A safety slide in a lever's fork has to snap to one of two positions. This piece holds a spring plunger against the slide's round bar.

Datum: the bar's axis, at the middle of the fork's gap.

- The bar, 6.9 mm thick, crosses the gap and slides 6.5 mm along its axis. Two notches are cut in its side.
- The gap is 18.3 mm wide. Its floor is 24 mm below, and solid from 6 mm ahead to 12 mm behind, where it ends.
- The plunger is M5 × 18, threaded all along, with up to 18 N of spring force. It points at the bar from below and behind, 38.8 degrees from the vertical, its mouth 0.3 mm off the bar. It is screwed in from behind.
- M5 inserts are stocked: 6.4 mm hole, 6 mm long.
- Ahead, the lever's tail sweeps past 6.0 mm from the datum.
- 480 a year.

With 18 N at most, strength is no issue; what counts is holding the plunger square to the notches. I hang the block on the bar itself, so that plunger and bar are aligned by one piece, whatever the fork's tolerances.

A hub 10 mm across surrounds the bar with a 7 mm reamed bore. That leaves a 1.5 mm wall and 1 mm to the lever's tail. The hub is 17.8 mm long, so the fork's cheeks keep it in place with 0.25 mm on each side.

The spring pushes straight through the bar's axis and so doesn't turn the block, but a knock or a crooked push on the screwdriver would. A web, 4 mm thick, reaches down to 0.1 mm above the floor, with its foot running from 4 mm ahead of the bar to 11 mm behind it, so at its drawn length it is stopped both ways.

An 11 mm boss points along the plunger and takes the insert from its open end. The slanted boss on a cross hub suits sintering in PA12; only the bore is reamed. Sintering holds about 0.3 mm, so a foot can come out 0.2 mm too long for its gap; it is then filed until the bar slides in freely. A foot can also come out 0.3 mm short, and there the part as drawn fails: the foot's front corner then reaches only √(4² + 23.6²) = 23.9 mm from the bar's axis and swings past the floor, 24 mm below, so a knock can turn the plunger out of the notches. The web must be drawn 0.3 mm longer: the shortest foot then still has its 0.1 mm gap, and the longest has 0.5 mm to file off.

CAD program (OpenSCAD, mm):

```openscad
// Detent block. Sits on the park slide's bar between the cheeks and holds the plunger against it; its web stands on the fork's floor.

$fn = 96;
eps = 0.01;

LEFT = -1;
RIGHT = 1;
SIDES = [LEFT, RIGHT];
FORK_FLOOR = 38;
LEVER_PARK = 40;
PARK_HOLE = 7;
PARK_D = 6.9;
PARK_ARM = 18;
PARK_BAR = [38, -14];
DETENT_L = 18;
DETENT_WALL = 1.5;
DETENT_BOSS_D = 11;
DETENT_BOSS_L = 12;
DETENT_BLOCK_W = 17.8;
DETENT_WEB = 4;
HUB_R = 7.5;
CRANK = [-12.5, 25];
TAIL_R = 6.5;
EDGE_BREAK = 0.3;
CASE_PLAY = 0.2;
CLEARANCE = 5.5;
INSERT = [6.4, 6];  // hole, length
TAIL_FLANK = atan2(CRANK[1], CRANK[0]) - acos((HUB_R - TAIL_R) / norm(CRANK));  // square to its leading face

function polar(r, a) = r * [cos(a), sin(a)];

PARK_PIN = polar(HUB_R + PARK_D / 2, TAIL_FLANK - LEVER_PARK)
         + polar(PARK_ARM, TAIL_FLANK - LEVER_PARK + 90);
PARK_SPAN = PARK_PIN - PARK_BAR;  // x, z

hub = PARK_HOLE / 2 + DETENT_WALL;
foot = CASE_PLAY / 2 - FORK_FLOOR - PARK_BAR[1];
heel = -DETENT_L * PARK_SPAN / norm(PARK_SPAN);

// Turns z from the bar's axis toward the detent's mouth.
module detent_axis() {
    rotate([0, atan2(heel[0], heel[1]), 0]) children();
}

// Turns z toward one side, and moves it that way.
module facing(side, distance = 0) {
    rotate([-90 * side, 0, 0]) translate([0, 0, distance]) children();
}

module web() {
    rotate([90, 0, 0])
        linear_extrude(DETENT_WEB, center = true)
            polygon([[1 - hub, 0], [1 - hub, foot], [heel[0], foot], heel, [0, 0]]);
}

module boss() {
    translate([0, 0, DETENT_WALL])
        cylinder(h = DETENT_BOSS_L - DETENT_WALL + eps, d = DETENT_BOSS_D);
}

module detent_bore() {
    cylinder(h = DETENT_BOSS_L + eps, d = CLEARANCE);
    translate([0, 0, DETENT_BOSS_L - INSERT[1] - 1])
        cylinder(h = INSERT[1] + 1 + eps, d = INSERT[0]);
    // room in front of the mouth
    translate([-DETENT_BOSS_D / 2 - eps, -DETENT_BOSS_D / 2 - eps, DETENT_BOSS_L])
        cube([DETENT_BOSS_D + eps, DETENT_BOSS_D + 2 * eps, DETENT_L]);
}

module park_hole() {
    sink = PARK_HOLE / 2 + EDGE_BREAK;
    rotate([90, 0, 0])
        cylinder(h = DETENT_BLOCK_W + 2 * eps, d = PARK_HOLE, center = true);
    for (side = SIDES)
        facing(side, DETENT_BLOCK_W / 2 - sink)
            cylinder(h = sink + eps, r1 = 0, r2 = sink + eps);
}

difference() {
    union() {
        rotate([90, 0, 0])
            cylinder(h = DETENT_BLOCK_W, r = hub, center = true);
        web();
        detent_axis() boss();
    }
    detent_axis() detent_bore();
    park_hole();
}
```
